- Mounts the pusher motor on the end of a drone's plastic tail cone. Motor and controller must draw out aft together.
- Datum: the motor's axis and the cone's flat end face.
- Cone: about 82 mm across at its end, with a 52 mm opening and four M3 threads on a 68 mm circle.
- Motor: base 60 mm across, four M4 threads on a 35 mm circle. Between them are 10 mm cooling holes on a 40 mm circle. The turning bell behind the base is 62 mm across.
- Three 2.5 mm wires run side by side into the motor, 21 mm from the axis.
- The controller's tray has a flange 3 mm thick and 36 mm wide, ahead of the motor. It shares two of the motor's screws.
- Loads: about 80 N of thrust, forward, and 2.8 N m of torque. The motor gets hot.
- Annual quantity: 20.

Heat rules out a plastic mount, and the shape is round, so the ring is turned from a slice of 6061 bar and then drilled in a jig.

It is 74 mm across and 12 mm thick. The screws on the 68 mm circle pass through its full thickness, with their heads just outside the 60 mm motor base, so four screws release the whole unit from behind. Their 5.5 mm heads pass the 62 mm bell with 0.25 mm to spare, so the circle can't be smaller.

A 56 mm recess from the front leaves a 4 mm web for the motor. The recess is 8 mm deep and takes the tray's 3 mm flange with its screw heads, so the controller hangs on the ring and comes out with it.

Four 9 mm vents in the web lie over the motor's cooling holes. One also passes the three wires, which are under 8 mm wide together. A 16 mm bore clears the centre. The torque is light work: 2.8 N m at 34 mm radius is about 20 N per screw.

CAD program (CadQuery, mm):

```python
"""Motor ring."""

import cadquery as cq

CLEAR = {2: 2.4, 2.2: 2.6, 3: 3.4, 4: 4.5, 5: 5.5}  # clearance holes
MOUNT_BORE = 16
MOTOR_PCD = 35
RING_D = 74
RING_T = 12
RING_WEB = 4
RING_RECESS = 56
RING_PCD = 68

RING_VENT_D = 9


def make_motor_ring():
    """z points aft; the pusher motor sits on its web."""
    return (
        cq.Workplane("XZ")
        .polyline([
            (RING_RECESS / 2, 0),
            (RING_D / 2, 0),
            (RING_D / 2, RING_T),
            (MOUNT_BORE / 2, RING_T),
            (MOUNT_BORE / 2, RING_T - RING_WEB),
            (RING_RECESS / 2, RING_T - RING_WEB),
        ])
        .close()
        .revolve(360, (0, 0, 0), (0, 1, 0))
        .faces(">Z").workplane(origin=(0, 0, RING_T))
        .polarArray(RING_PCD / 2, 45, 360, 4).hole(CLEAR[3])
        .polarArray(MOTOR_PCD / 2, 45, 360, 4).hole(CLEAR[4])
        .polarArray((MOTOR_PCD + 8) / 2, 0, 360, 4).hole(RING_VENT_D)
    )


result = make_motor_ring()
```
